- Steering axis of one robot wheel: it joins the leg below to a ring gear above, and a drive shaft turns inside it.
- Datum: top face of the leg's carrier, Ø92, 218 mm above ground; heights upward.
- Carrier: bore Ø60, 15 deep; six M5 threads on Ø78, one 5 mm dowel between them.
- Drive shaft: Ø23 at most, inserted from below; its 15 × 35 × 11 bearing lies from -13 to -2.
- Lip seal on Ø60, +15 to +23.
- Taper roller bearings, bore 45, width 20: outer faces at +25 and +138. Self-locking nut M45 × 1.5, 10 high, above.
- Ring gear: seat at +152, pilot 42.5; on Ø34 six M5, three 5 mm dowels at 30, 150, 210°, anticlockwise from the carrier's dowel, seen from above.
- Loads: wheel 1,180 N upward, 98.5 mm off axis, with 944 N sideways at the ground; steering 50 N m, 150 peak.
- Wet, dirty foot; air pressure inside. 240 a year.

Bending is worst where the shaft steps down to the lower bearing: 1,180 × 0.0985 + 944 × 0.243 = 346 N m. A 45 mm shaft with a 25 mm bore has a section modulus of 8,090 mm³, so 43 MPa. The bore passes the 23 mm drive shaft with 1 mm all round.

42CrMo4 is chosen for the seal track, which is induction hardened and ground, and for the threads in the thin top end. The piece is turned, then drilled on the mill.

An 8 mm flange, Ø92, spreads the bending over the carrier; the worst M5 sees about 1.5 kN. An O-ring groove in the 60 mm spigot keeps the air in. The lower bearing has a ground seat 0.02 over size; the upper one slides on plain 45 mm, so the nut can set both.

At the top, three dowels carry the 150 N m peak: 150 / 0.017 / 3 = 2.9 kN each. Their uneven spacing lets the gear fit one way only.

CAD program (build123d, mm):

```python
"""Spindle. z counts up from the ground: the brief's datum, the carrier's top face, lies at z = 218."""

import math
from types import SimpleNamespace as Sizes
from build123d import *

PITCH = {2: 0.4, 2.5: 0.45, 3: 0.5, 4: 0.7, 5: 0.8, 6: 1, 8: 1.25}
CLEARANCE = {2.5: 2.9, 3: 3.4, 4: 4.5, 5: 5.5, 6: 6.6, 8: 9}
DRILL_POINT = math.tan(math.radians(20))  # height of a 140 degree point over its radius
SLIP = 0.04
SEAT = 0.01
N7 = 0.02
EDGE, LEAD_IN = 0.5, 1
CORD_DEPTH = 1.5
CORD_GROOVE = 2.65
Z = Vector(0, 0, 1)


def frame(origin, z_dir, x_dir=None):
    return Location(Plane(origin, x_dir=x_dir, z_dir=z_dir))


def ring(pcd, count, start=0, z=0, way=Z):
    """Mouths of holes on a bolt circle; each place's z points out of the metal."""
    return [frame(polar(pcd / 2, start + k * 360 / count, z), way) for k in range(count)]


def spots(points, z=0, way=Z):
    return [frame((x, y, z), way) for x, y in points]


def polar(radius, angle, z=0):
    return Vector(radius * math.cos(math.radians(angle)), radius * math.sin(math.radians(angle)), z)


def raised(places, height):
    return [place * Pos(0, 0, height) for place in places]


def outline(points):
    """A face through (point, chamfer, radius) corners."""
    ends, edges = [], []
    for k, (point, bevel, radius) in enumerate(points):
        back, on = (points[k - 1][0] - point).normalized(), (points[(k + 1) % len(points)][0] - point).normalized()
        half = math.radians(back.get_angle(on)) / 2
        cut = bevel or radius / math.tan(half)
        ends.append((point + back * cut, point + on * cut))
        if radius:
            edges.append(Edge.make_three_point_arc(ends[-1][0], point + (back + on).normalized() * (radius / math.sin(half) - radius), ends[-1][1]))
        elif bevel:
            edges.append(Edge.make_line(*ends[-1]))
    edges += [Edge.make_line(a[1], b[0]) for a, b in zip(ends, ends[1:] + ends[:1]) if (a[1] - b[0]).length > 1e-6]
    return Face(Wire(edges))


def half_section(*points):
    """Half section of a round piece: each corner is (diameter, z), then its chamfer, then its radius."""
    return outline([(Vector(p[0] / 2, 0, p[1]), *(*p[2:], 0, 0)[:2]) for p in points])


def cord_groove(seat, z, way=1, play=SLIP):
    """The four corners of an O-ring groove in a spigot, from z on."""
    root, far = seat - 2 * CORD_DEPTH, z + way * CORD_GROOVE
    return (seat - play, z), (root, z), (root, far), (seat - play, far)


def hole(kind, size, depth, places, section, **drilling):
    """Cuts the section at each place; the other words say how it is drilled."""
    cutter = Solid.revolve(half_section(*[(0, 0)][:section[0][0] > 0], *section), 360, Axis.Z)
    add([place * cutter for place in places], mode=Mode.SUBTRACT)


def tapped(size, depth, places, through=False, pitch=None):
    pitch = pitch or PITCH[size]
    core, floor = round(size - pitch, 2 if size < 4 else 1), depth + 2 * pitch
    tail = [(0, -depth)] if through else [(core, -depth), (core, -floor), (0, -floor - DRILL_POINT * core / 2)]
    hole("tap", size, depth, places, [(size, 0), (size, -depth), *tail], through=through, pitch=pitch, core=core)


def drilled(d, depth, places, through=True, point=DRILL_POINT):
    hole("drill", d, depth, places, [(d, 0), (d, -depth), (0, -depth - (not through) * point * d / 2)], through=through)


def reamed(d, depth, places, through=False):
    tail = [(0, -depth)] if through else [(d - 0.2, -depth), (d - 0.2, -depth - 1), (0, -depth - 1 - DRILL_POINT * (d - 0.2) / 2)]
    hole("ream", d, depth, places, [(d, 0), (d, -depth), *tail], through=through)


def clearance(size, depth, places):
    drilled(CLEARANCE[size], depth, places)


TAPER = Sizes(bore=45, outside=75, width=20, cup=15.5)  # 32009
LOWER_CONE, UPPER_CONE = 243, 356  # their back faces
POD_SEAL = (60, 80, 8)
CARRIER_TOP = 218
CARRIER_NECK = 92
CARRIER_SPIGOT = 60
SPINDLE_FLANGE, SPINDLE_BORE, SPINDLE_PILOT, SPINDLE_TOP = 8, 25, 42.5, 370
SPINDLE_FOOT = 205
NUT_H = 10
SPINDLE_PCD = 78
RING_PCD = 34
SPINDLE_SCREWS = ring(SPINDLE_PCD, 6, 30, CARRIER_TOP)
RING_SCREWS = ring(RING_PCD, 6, 0, SPINDLE_TOP)
RING_DOWELS = spots([tuple(polar(RING_PCD / 2, a))[:2] for a in (30, 150, 210)], SPINDLE_TOP)  # they carry the steering torque, and fit one way only
CARRIER_DOWEL, DOWEL_DEPTH = ring(SPINDLE_PCD, 1, 0, CARRIER_TOP), 6.5  # it sets the wheel's zero
SHAFT_BEARING = (15, 35, 11)

flange, seat, thread_end = CARRIER_TOP + SPINDLE_FLANGE, SPINDLE_FOOT + SHAFT_BEARING[2], UPPER_CONE + NUT_H + EDGE
with BuildPart() as spindle:
    revolve(half_section((SHAFT_BEARING[1] - N7, SPINDLE_FOOT, EDGE), (CARRIER_SPIGOT - SLIP, SPINDLE_FOOT, LEAD_IN), *cord_groove(CARRIER_SPIGOT, SPINDLE_FOOT + 4),
                         (CARRIER_SPIGOT - SLIP, CARRIER_TOP), (CARRIER_NECK, CARRIER_TOP, EDGE), (CARRIER_NECK, flange, EDGE), (POD_SEAL[0], flange, 0, 1.5), (POD_SEAL[0], LOWER_CONE, LEAD_IN),
                         (TAPER.bore + 2 * SEAT, LOWER_CONE), (TAPER.bore + 2 * SEAT, LOWER_CONE + TAPER.width), (TAPER.bore, LOWER_CONE + TAPER.width + 1), (TAPER.bore, thread_end),
                         (SPINDLE_PILOT - SLIP, thread_end + 1.2), (SPINDLE_PILOT - SLIP, SPINDLE_TOP, EDGE),
                         (SPINDLE_BORE, SPINDLE_TOP), (SPINDLE_BORE, seat + 1), (SHAFT_BEARING[1] - 5, seat + 1), (SHAFT_BEARING[1] - 5, seat), (SHAFT_BEARING[1] - N7, seat)))
    clearance(5, SPINDLE_FLANGE, raised(SPINDLE_SCREWS, SPINDLE_FLANGE))
    tapped(5, 12, RING_SCREWS)
    reamed(5, DOWEL_DEPTH, RING_DOWELS)
    reamed(5, SPINDLE_FLANGE, raised(CARRIER_DOWEL, SPINDLE_FLANGE), through=True)

result = spindle.part
```
